- One of two hinged blades on a small drone's rotor that turns clockwise seen from above. Spin throws it open; for packing it folds by hand.
- Hub: a 3.0 mm post, 5 mm from the rotor's axis, between two plates 1.5 mm apart. A solid block between the plates has its face 3.55 mm from the post's axis.
- The blade must swing freely, about 100° each way, and hold its pitch within 1°.
- The arm's top lies 3.35 mm below the middle of the gap, but only 2.15 mm below it within 9.5 mm of the rotor's axis. The body begins about 64 mm from that axis.
- Two blades together lift 0.43 N at 8,100 rpm.
- It strikes grass, walls and fingers, and customers replace it.
- 800,000 a year.

A blade that hits things should bend and spring back, so it is moulded in polypropylene.

The tip is 47.5 mm from the post, which makes a 105 mm rotor and stays clear of the body. The chord peaks at 14 mm and the pitch falls from 19° near the root to 12° at the tip, because the tip moves faster. The lowest edge passes almost 1 mm above the arm. Sections are cambered, about 0.75 to 1.3 mm thick so that they fill, with a 0.35 mm trailing edge.

The eye is 6.4 across and 1.4 thick. Its 0.1 mm of play in the gap lets it tilt by 0.1/6.4, or 0.9°. The 3.2 mm hole turns freely on the post. A small flat on the eye keeps the gate mark 0.5 mm off the hub's block.

At full speed a blade of about 0.4 g pulls with some 9 N. The eye's 4.5 mm² carries that at 2 MPa.

The model, in build123d:

```python
"""Clockwise blade. Its origin is on the post's axis, 5 mm out from the rotor's, in the middle of the gap; +X points to the tip and +Z up."""

import functools
import math
from build123d import *

BLADE_POST = 3
GATE_FLAT = 0.15
BLADE_EYE = 6.4
BLADE_ROOT = 1.4
BLADE_EDGE = 0.35
BLADE = [(3.6, 4.6, 0, 0, BLADE_ROOT - 0.04, 0), (7, 7.4, 14, 0.25, 1.3, 0.1), (11.5, 11.8, 19, 0.6, 1.15, 0.2), (17, 14, 18, 0.85, 1.05, 0.2),
         (26, 13.8, 15.5, 0.85, 1, 0.2), (36, 12.4, 13.5, 0.7, 0.9, 0.2), (44, 10.2, 12.5, 0.55, 0.85, 0.2), (47.5, 7.4, 12, 0.4, 0.8, 0.2)]
AEROFOIL = [(-0.85, 0.6), (-0.45, 0.75), (0, 0.93), (0.45, 1), (0.85, 0.78)]  # along the chord from its middle, and the share of the thickness there
BLADE_WALL = 0.74  # no thinner up to its nose and the taper of its trailing edge, so that it fills


def polar(r, degrees, about=(0, 0)):
    return about[0] + r * math.cos(math.radians(degrees)), about[1] + r * math.sin(math.radians(degrees))


def blade_line(row, across, lift=0.0):
    """A point of a section: across runs from -1 at the trailing edge to 1 at the leading edge."""
    x, chord, pitch, camber, _, rise = row
    y, z = polar(across * chord / 2, pitch)
    return x, y, z + camber * (0.67 - across * across) + rise + lift


def blade_section(row):
    """A cambered aerofoil with a round nose and a thin trailing edge; the root is flat."""
    thickness = [(-1, BLADE_EDGE), *((s, max(share * row[4], BLADE_WALL)) for s, share in AEROFOIL), (1, BLADE_EDGE)]
    upper, lower = ([blade_line(row, s, way * (t if row[2] else row[4]) / 2) for s, t in thickness] for way in (1, -1))
    skins = [Edge.make_spline(side, parameters=[math.asin(0.5 + 0.49 * s) for s, _ in thickness]) for side in (upper, lower)]
    return Wire([skins[0], Edge.make_line(upper[-1], lower[-1]), skins[1], Edge.make_line(lower[0], upper[0])])


@functools.cache
def make_anticlockwise_blade():
    with BuildPart() as blade:
        with BuildSketch():
            Circle(BLADE_EYE / 2)
            Rectangle(BLADE[0][0] + 0.1, BLADE[0][1] + 0.1, align=(Align.MIN, Align.CENTER))
            Circle(BLADE_POST / 2 + 0.1, mode=Mode.SUBTRACT)
            with Locations((GATE_FLAT - BLADE_EYE / 2, 0)):
                Rectangle(1, BLADE_EYE, align=(Align.MAX, Align.CENTER), mode=Mode.SUBTRACT)
        extrude(amount=BLADE_ROOT / 2, both=True)
        add(Solid.make_loft([blade_section(row) for row in BLADE]))
    return blade.part


shape = make_anticlockwise_blade()
plane = Plane.XZ

with BuildPart() as other:
    add(shape.mirror(plane))

result = other.part
```
